The moving stage of a forklift mast has two upright tracks. Near their feet something must hold them parallel while the carriage runs between them.

- Datum: the plane of the tracks' flat backs, heights from the floor with the mast down.
- The tracks' backs lie between 246 and 288 mm either side of the middle and start at 86 mm.
- The carriage fills the space in front of this plane.
- A fixed wall stands 22 mm behind it; the stage travels 1,422 mm past it.
- A 6 mm cable crosses beneath at a height of 90 mm.
- A roller can push one track sideways with 1.6 kN at 465 mm.
- One for each truck, 120 a year.

With the carriage in front, only the backs of the tracks are free, so the tie is a straight flat laid across them and welded. It is sawn from 100 x 15 mm S355 bar and needs no other work.

It is 560 mm long. Each end overlaps its track by 34 mm and stops 8 mm short of the edge, which leaves a ledge for the weld.

The height resists the tracks' leaning. A push of 1.6 kN acts 315 mm above the tie's middle and bends it with 0.5 kN m. On 25,000 mm³ that is 20 MPa, so stiffness and weld length matter more than strength. The bar sits from 100 to 200 mm, over the cable. Its 15 mm of thickness leaves 7 mm to the wall behind.

The model, in build123d:

```python
"""Inner tie. x runs forward, and the tracks' backs lie at x = -152; y runs across from the middle, z up from the floor."""

from build123d import *

INNER_X = -102
INNER_DEEP = 100
INNER_BACK = INNER_X - INNER_DEEP / 2
TIE_T, TIE_HALF, TIE_Z = 15, 280, ((100, 200), (1682, 1752))  # thickness, half length, and the heights of this tie and of a second one near the tracks' tops, which isn't built here


def block(x0, x1, y0, y1, z0, z1, mode=Mode.ADD):
    with Locations(((x0 + x1) / 2, (y0 + y1) / 2, (z0 + z1) / 2)):
        return Box(abs(x1 - x0), abs(y1 - y0), abs(z1 - z0), mode=mode)


def make_inner_tie(low, high):
    with BuildPart() as tie:
        block(INNER_BACK - TIE_T, INNER_BACK, -TIE_HALF, TIE_HALF, low, high)
    return tie.part


result = make_inner_tie(*TIE_Z[0])
```
